A welded steel fan scroll, 88 wide inside and holding about 700 Pa, needs its side wall on the inlet side; the 250 wheel must still pass through this wall along its axis once the scroll is welded. From that axis, with x sideways and y up, the 1 thick wrap has an inside radius of 146 about (-12, 0) over the top and 176 about (18, 0) round the bottom, then rises at x = 194 to the outlet flange at y = 160, opposite a tongue at x = 74; two support rails stand against the wall's sides at x = ±165, from y = -143.5 to -103.5. An inlet cone with a 284 flange and four 4.5 holes on a 270 circle, at 45 degrees, is fixed to the outside, the floor lies 188.5 below the axis, and 480 are needed a year for air at 5 to 40 °C.

The wheel goes in after welding, so the plate needs an opening larger than the wheel, which the inlet cone then covers. A bore of 254 clears the 250 wheel by 2 all round, and the cone's 284 flange overlaps it by 15.

The plate is S235, 2 thick, laser-cut: it welds to the steel wrap and rails and is powder-coated with them. Four M4 threads for the cone are cut in the plate itself, so no nuts are needed inside the scroll. With a pitch of 0.7 they have nearly three turns, and 6 of metal remains between thread and bore.

The outline follows the neighbours. It stands 6 outside the wrap on the left, 5 on the right and 3 below, which leaves a ledge for the weld; just above the right rail it narrows to about 1. Its lower sides are straight at x = ±165 to meet the rails. From 3 above the rail it widens at 45 degrees to x = 200, to take in the outlet. The top edge at y = 160 carries the outlet flange.

The model, in build123d:

```python
"""Scroll inlet plate."""

import math
from build123d import *

THICK_SHEET = 1.5
FAN_Z = 190
INLET_PLATE_T = 2
SCROLL_TOP_R, SCROLL_TOP_X, SCROLL_LOW_R = 146, -12, 176
SCROLL_LOW_X = SCROLL_TOP_X - SCROLL_TOP_R + SCROLL_LOW_R
OUTLET_L = 120
OUTLET_Y = 160
OUTLET_X = SCROLL_LOW_X + SCROLL_LOW_R - OUTLET_L / 2
WHEEL_D = 250
INLET_PCD = 270
SCROLL_FOOT = 165
FAN_RAIL = 40
MOUNT_H = 20
CHANNEL_H = 25
MOUNT_Z = THICK_SHEET + CHANNEL_H
CUT = Mode.SUBTRACT


def polar(r, angle):
    return r * math.cos(math.radians(angle)), r * math.sin(math.radians(angle))


def ring_of(d, count=4, start=45):
    return [polar(d / 2, start + 360 * k / count) for k in range(count)]


def rod(d, z0, z1, places=((0, 0),), mode=Mode.ADD):
    with Locations(*places):
        with Locations((0, 0, (z0 + z1) / 2)):
            Cylinder(d / 2, abs(z1 - z0), mode=mode)


def holes(d, places, reach=4):
    """Holes that reach so far to both sides of their places."""
    rod(d, -reach, reach, places, CUT)


def scroll_plate(t):
    low, out, knee = -SCROLL_LOW_R - 4, OUTLET_X + OUTLET_L / 2 + 6, MOUNT_Z + MOUNT_H + FAN_RAIL + 3 - FAN_Z
    with BuildSketch() as outline:
        Polygon((-SCROLL_FOOT, low), (SCROLL_FOOT, low), (SCROLL_FOOT, knee), (out, knee + out - SCROLL_FOOT), (out, OUTLET_Y),
                (-SCROLL_FOOT / 2, OUTLET_Y), (-SCROLL_FOOT, OUTLET_Y - SCROLL_FOOT / 2), align=None)
        fillet(outline.vertices(), 3)
    extrude(outline.sketch, t)


with BuildPart() as piece:
    scroll_plate(INLET_PLATE_T)
    holes(WHEEL_D + 4, [(0, 0)])  # the wheel goes in here
    holes(4, ring_of(INLET_PCD))  # tapped M4

result = piece.part
```
